- A strip along each inner side of a drone's fuselage. The screws of a removable avionics deck pass through it, and it keeps them from pulling on the thin shell alone.
- Lengthwise datum: front face of the main frame. The nose ring's rear face is at 299.8 mm.
- Shell: 1.2 mm plastic, flat here. From its inner face to the deck's side flange is 4.5 mm, and the deck needs 0.4 mm of that to slide.
- Deck flange: 18 mm high, with M4 nuts at 88.8, 176.8 and 264.8 mm, 10 mm above its underside.
- A ledge that the deck slides on lies directly below, level with the deck's underside.
- Load: deck and equipment, 0.8 kg at 4 g, so 31 N over six screws on two sides.
- 80 a year.

The gap settles the thickness. Of the 4.5 mm between shell and deck, 0.4 is sliding room and 0.1 is glue, which leaves 4 mm. Plywood comes in that thickness, bonds well to the shell and is laser-cut in one pass.

The strip is 299.6 mm long, so it drops between frame and nose ring with 0.1 mm at each end. At 20 mm high it stands on the ledge and covers the whole 18 mm flange.

Three 4.5 mm holes clear the M4 screws. Each screw carries only about 5 N at 4 g. The wood's work is to give the flange a firm face to be drawn against and to spread the clamping over the shell. The holes lie at mid-height, 7.75 mm from either edge, so a flat strip fits left or right.

CAD program (FreeCAD, mm):

```python
"""Longeron. x runs forward from the wing's leading edge; the main frame's front face is at x = -82.75. z = 0 is at mid-height."""

import FreeCAD as App
import Part
from FreeCAD import Vector

SLIP = 0.1  # gap at each end of the strip
FRAME_PLY = 4
CLEAR = {2: 2.4, 2.5: 2.9, 3: 3.4, 4: 4.5, 8: 8.2}  # clearance holes by screw size
WING_Z, DIHEDRAL, INCIDENCE = 198, 1.2, 2.5
SPAR_X = -100
SPAR_Z = 8
NOSE_X = 235
CARRY = (27, 170, 28)
RING_BACK = 18
DECK_SCREWS_X = (6, 94, 182)
WING_PLANE = App.Placement(Vector(0, 0, WING_Z), App.Rotation(Vector(1, 0, 0), DIHEDRAL))
WING = WING_PLANE * App.Placement(Vector(0, 0, 0), App.Rotation(Vector(0, 1, 0), -INCIDENCE))
SPAR = WING * App.Placement(Vector(SPAR_X, 0, SPAR_Z), App.Rotation())
MAIN_FRAMES_X = [SPAR.Base.x + way * (CARRY[0] + FRAME_PLY) / 2 for way in (1, -1)]
LONGERON_ENDS = (MAIN_FRAMES_X[0] + FRAME_PLY / 2 + SLIP, NOSE_X - RING_BACK - SLIP)

part = Part.makeBox(
    LONGERON_ENDS[1] - LONGERON_ENDS[0], FRAME_PLY, 20,
    Vector(LONGERON_ENDS[0], -FRAME_PLY / 2, -10),
)
holes = [
    Part.makeCylinder(CLEAR[4] / 2, FRAME_PLY + 2, Vector(x, -FRAME_PLY / 2 - 1, 0), Vector(0, 1, 0))
    for x in DECK_SCREWS_X
]

result = part.cut(holes)
Part.show(result)
```
